A security robot wears a shield on its chest, as the mark of its role. It sits on the middle of a grey plastic panel.

- The badge's centre is 686 mm above the floor. The panel leaves free about 43 mm below that point and 58 mm above it, and at least 170 mm across.
- The panel is 2.25 mm thick and curved both ways. It lies on 0.15 mm of tape, so its face is 2.4 mm outside a torso whose front is 174 mm ahead of the neck axis at 645 mm height and 166 mm at 712. Two 2.2 mm holes go straight back through the panel on the centre line, 22 mm above and below the badge's centre.
- It stays on for good, and no fixing may show from the front.
- The shield must sit upright without a fitting jig, and nothing may show or press behind the panel.
- Touched by visitors and wiped with a damp cloth.
- 1,000 a year, in an accent colour.

A flat badge would stand off at its edges on this double curve, so both faces follow the panel's form and the 0.15 mm of adhesive between them stays even. ABS in the accent colour needs no paint that visitors could rub off.

The shield is about 71 mm wide and 81 mm high. It fits the free field with some 2 mm below and 17 mm above. Its corners are rounded to 2 mm, and it is 1.5 mm thick, so it reads as a raised mark without a deep edge to catch a cloth.

Two moulded pins, 2 mm wide and flattened to 0.9 mm, stand on the back on the centre line, 22 mm above and below the middle. Two pins fix both place and angle before the adhesive touches. They project about 1.95 mm from the back. Less the adhesive, 1.8 mm enters the 2.25 mm panel, so nothing comes through.

The flats are there for the sake of the face. A solid pin should be no thicker than some 60% of the wall that carries it, here 0.9 mm. A full round of 2 mm is over twice that, and the front would be likely to sink over both pins and show where they stand. A round pin of 0.9 mm would spare the face, but with 0.65 mm of play to each side in the panel's 2.2 mm holes it would let the shield tilt by up to 1.7 degrees. The flats lie above and below, so each pin keeps its full width across: some 0.1 mm of play to each side holds the tilt under 0.3 degrees. Up and down the play is some 0.2 mm, which doesn't turn the shield.

The model, in FreeCAD:

```python
"""Badge.

The origin is the badge's centre, 686 above the floor and 174 ahead of the neck axis; y points up and z forward.
The heights in TORSO count from TORSO_Z above the floor.
"""

import math
import FreeCAD as App
import Part
from FreeCAD import Vector

RIGHT = Vector(1, 0, 0)
LEFT = Vector(-1, 0, 0)
UP = Vector(0, 0, 1)
LEAD_IN = 0.5
TORSO_Z = 473
DRAFT = 1.5
TORSO = [  # height, half width, front, back, corner, crown
    (0, 153, 158, 100, 30, 3), (57, 163, 168, 109, 34, 6), (127, 169, 173, 116, 38, 9), (172, 170, 174, 118, 41, 10), (239, 165, 166, 116, 48, 11),
    (273, 156, 145, 109, 54, 11), (296, 138, 104, 93, 56, 10), (308, 103, 62, 64, 46, 7), (312, 58, 30, 32, 28, 4), (313, 26, 12, 12, 14, 2)]
TAPE = 0.15
CHEST_T = 2.4
BADGE_T = 1.5
BADGE_Z, BADGE_HALF, BADGE_TOP, BADGE_SHOULDER, BADGE_TIP = 686, 35, 41, 32, -41
BADGE_ROUND = 2
DOWEL_D, DOWEL_FLAT = 2, 0.9  # the pins' width, and their thickness between two flats: 60% of the badge's wall, against sink marks
BADGE_DOWELS, BADGE_DOWEL_L = [(0, 22), (0, -22)], 2.7


def turned(*points):
    """The solid of revolution about z of an outline in (radius, z)."""
    outline = [Vector(0, r, z) for r, z in points]
    return Part.Face(Part.makePolygon(outline + outline[:1])).revolve(Vector(0, 0, 0), UP, 360)


def even(rows, count):
    """Rows at even steps, on curves that pass through the given ones and never overshoot them."""
    steps = [math.hypot(b[0] - a[0], max(abs(v - u) for u, v in zip(a[1:4], b[1:4]))) for a, b in zip(rows, rows[1:])]
    rates = [[(v - u) / h for u, v in zip(a, b)] for a, b, h in zip(rows, rows[1:], steps)]
    slopes = [rates[0], *([2 * p * q / (p + q) if p * q > 0 else 0 for p, q in zip(a, b)] for a, b in zip(rates, rates[1:])), rates[-1]]
    out = []
    for i in range(count):
        s, k = i * sum(steps) / (count - 1), 0
        while k < len(steps) - 1 and s > steps[k]:
            s, k = s - steps[k], k + 1
        t, h = s / steps[k], steps[k]
        out.append([(1 + 2 * t) * (1 - t) ** 2 * a + t * (1 - t) ** 2 * h * p + t * t * (3 - 2 * t) * b + t * t * (t - 1) * h * q
                    for a, b, p, q in zip(rows[k], rows[k + 1], slopes[k], slopes[k + 1])])
    return out


def chest_quarter(half, deep, lean, corner, crown):
    """Poles of the torso's section, from the seam to its middle: a drafted side, a round corner, a crowned face."""
    across, along, side = min(corner, 0.55 * half), min(corner, 0.55 * deep), half - lean * deep
    return [(half, 0), (half - lean * (deep - along) / 2, (deep - along) / 2), (half - lean * (deep - along), deep - along - crown / 2),
            (side - crown / 3, deep - crown), (side - across, deep - crown / 2), ((side - across) / 2, deep)]


def arch(quarter, way, z, grow):
    """The front or back half of a section, moved outward by grow."""
    poles = [Vector(x, y, 0) for x, y in quarter + [(-x, y) for x, y in quarter[::-1]]]
    normals = [(b - a).normalize().cross(UP) for a, b in zip(poles, poles[1:])]
    shifts = [RIGHT, *((m + n).normalize() * (1 / math.sqrt((m + n).Length / 2)) for m, n in zip(normals, normals[1:])), LEFT]
    poles = [p + s * grow for p, s in zip(poles, shifts)]
    spans = len(poles) - 3
    curve = Part.BSplineCurve()
    curve.buildFromPolesMultsKnots([Vector(p.x, way * p.y, z) for p in poles], [4] + [1] * (spans - 1) + [4],
                                   [float(k) for k in range(spans + 1)], False, 3)
    return curve.toShape()


def lofted(rows, quarter, grow, count):
    """A smooth solid up through the rows, grown by that much."""
    rows, wires = even(rows, count), []
    for k, (z, half, front, back, *rest) in enumerate(rows):
        a, b = rows[max(k - 1, 0)], rows[min(k + 1, count - 1)]
        rise = math.atan2(sum(a[1:4]) - sum(b[1:4]), 3 * (b[0] - a[0]))
        lean = math.tan(math.radians(DRAFT)) / max(math.cos(math.atan2(a[1] - b[1], b[0] - a[0])), 0.15)
        wires.append(Part.Wire([arch(quarter(half, deep, lean, *rest), way, z + grow * math.sin(rise), grow * math.cos(rise)) for way, deep in ((-1, front), (1, back))]))
    return Part.makeLoft(wires, True, False, False, 8)


def trunk(grow=0):
    """The torso without its arms; it runs on below its lower edge."""
    return lofted([(-24, 148, 153, 95, 28, 2), *TORSO], chest_quarter, grow, 20)


def piercings(skin, places):
    """Where lines along z, through the places, leave the skin."""
    roots = []
    for x, y in places:
        inside = Part.makeLine(Vector(x, y, -25), Vector(x, y, 25)).common(skin)
        roots.append(Vector(x, y, max(v.Z for v in inside.Vertexes)))
    return roots


def dowels(roots, long):
    """Round pins with a flat above and below, all with draft."""
    r, flat, less = DOWEL_D / 2, DOWEL_FLAT / 2, long * math.tan(math.radians(0.6))
    tip = r - less
    pin = turned((0, 0), (r, 0), (tip, LEAD_IN - long), (tip - 0.3, -long), (0, -long))
    section = [Vector(-DOWEL_D, y, z) for y, z in ((less - flat, -long), (flat - less, -long), (flat, 0), (-flat, 0))]
    slab = Part.Face(Part.makePolygon(section + section[:1])).extrude(Vector(2 * DOWEL_D, 0, 0))
    pin = pin.common(slab)
    return [pin.translated(root) for root in roots]


BADGE_FRAME = App.Placement(Vector(0, -TORSO[3][2], BADGE_Z - TORSO_Z), App.Rotation(RIGHT, 90))


def badge_trunk(grow):
    """The grown torso in the badge's frame."""
    return trunk(grow).transformed(BADGE_FRAME.inverse().toMatrix())


def meeting(a, ra, b, rb, near):
    """The point nearest to near where two circles in a plane along XY cross."""
    d = (b - a).Length
    way = (b - a).normalize()
    along = (ra ** 2 - rb ** 2 + d ** 2) / (2 * d)
    across = UP.cross(way) * math.sqrt(ra ** 2 - along ** 2)
    middle = a + way * along
    return min((middle + across, middle - across), key=lambda p: (p - near).Length)


def badge_prism():
    """The shield's outline with round corners, extruded through the chest's skin."""
    z = -25
    corners = [Vector(0, BADGE_TOP, z), Vector(BADGE_HALF, BADGE_SHOULDER, z), Vector(0, BADGE_TIP, z), Vector(-BADGE_HALF, BADGE_SHOULDER, z)]
    middles = [Vector(BADGE_HALF / 2, BADGE_SHOULDER + 2.5, z), Vector(BADGE_HALF - 7, -10, z),
               Vector(7 - BADGE_HALF, -10, z), Vector(-BADGE_HALF / 2, BADGE_SHOULDER + 2.5, z)]
    circles = [Part.Circle(a, m, b) for a, m, b in zip(corners, middles, corners[1:] + corners[:1])]
    # the upper sides are hollow, the lower ones bulge
    reaches = [circle.Radius + side * BADGE_ROUND for circle, side in zip(circles, (1, -1, -1, 1))]
    bends = []
    for k, corner in enumerate(corners):
        centre = meeting(circles[k - 1].Center, reaches[k - 1], circles[k].Center, reaches[k], corner)
        start, end = [circle.Center + (centre - circle.Center).normalize() * circle.Radius for circle in (circles[k - 1], circles[k])]
        bends.append((start, centre + (corner - centre).normalize() * BADGE_ROUND, end))
    edges = []
    for k, bend in enumerate(bends):
        edges.append(Part.Arc(*bend).toShape())
        edges.append(Part.Arc(bend[2], middles[k], bends[(k + 1) % len(bends)][0]).toShape())
    return Part.Face(Part.Wire(edges)).extrude(Vector(0, 0, 40))


def badge_roots():
    return piercings(badge_trunk(CHEST_T + TAPE + BADGE_T / 2), BADGE_DOWELS)


badge = badge_prism()
badge = badge.common(badge_trunk(CHEST_T + TAPE + BADGE_T))
badge = badge.cut(badge_trunk(CHEST_T + TAPE))
badge = badge.fuse(dowels(badge_roots(), BADGE_DOWEL_L))

result = badge
Part.show(result)
```
